A thin plastic lens film, 27 × 26 × 0.5 mm, covers the front of each heat sensor on our rover. I'd like you to design the frame that holds it flat and protects its edge.

The film lies on a flat wall 27 mm high with a 21 mm round window. Four 1.7 mm tapping screws, heads 3.2 mm across, go through frame and film into the wall at ±11 mm across and ±10.5 mm up from the lens's centre. The lens's round area is 22 mm across and must stay uncovered.

Five sensors stand side by side, their axes 31° apart and meeting 53 mm behind the frame's back face. Neighbouring frames must not touch, and plates above and below lie 27 mm apart. There is no load beyond the screws and a careless finger. Visitors see this part. Yearly need: 100.

The film is too limp to be held at four points, so the frame presses on it all round: a plate 28.4 × 26.6 mm and 1 mm thick, which covers the film's edge on every side. At 53 mm from the common centre each sensor has 2 × 53 × tan 15.5° = 29.4 mm of width, so neighbours stay about 1 mm apart.

A ring 0.7 mm high stands round the 22 mm opening. It stiffens the plate where the opening leaves least material. Its top is 1.7 mm above the film, which keeps flat things off but not a fingertip: that fits into the opening and can press on the film. The film's edge stays covered. Its foot is 25.6 mm across, which leaves 0.8 mm to the screw heads. The screw holes are 1.9 mm.

It is printed in black PA12 powder with its flat back down. At 100 a year that needs no mould.

CAD program (FreeCAD, mm):

```python
"""Lens bezel. The face of a sensor: a raised ring round the lens, and a screw in each corner."""

import FreeCAD as App
import Part
from FreeCAD import Vector

SIDES = (-1, 1)
CLEAR = {1.7: 1.9, 2: 2.2, 2.2: 2.4, 2.5: 2.9}  # clearance hole for each screw
HEAD_H = 27
LENS_D, BEZEL_W, BEZEL_T, LENS_SCREW = 22, 28.4, 1, (11, 10.5)
LENS_SCREWS = [(side * LENS_SCREW[0], end * LENS_SCREW[1]) for side in SIDES for end in SIDES]

bezel_h = HEAD_H - 0.4
bezel = Part.makeBox(BEZEL_W, bezel_h, BEZEL_T, Vector(-BEZEL_W / 2, -bezel_h / 2, 0))
corners = [e for e in bezel.Edges if e.BoundBox.ZLength > BEZEL_T / 2]
bezel = bezel.makeFillet(0.8, corners)

ring = Part.makeCone(LENS_D / 2 + 1.8, LENS_D / 2 + 1.2, 0.7, Vector(0, 0, BEZEL_T))
bezel = bezel.fuse(ring)

holes = [Part.makeCylinder(CLEAR[1.7] / 2, BEZEL_T + 2, Vector(x, y, -1)) for x, y in LENS_SCREWS]
holes.append(Part.makeCylinder(LENS_D / 2, BEZEL_T + 0.7 + 2, Vector(0, 0, -1)))
bezel = bezel.cut(holes).removeSplitter()

result = bezel
Part.show(result)
```
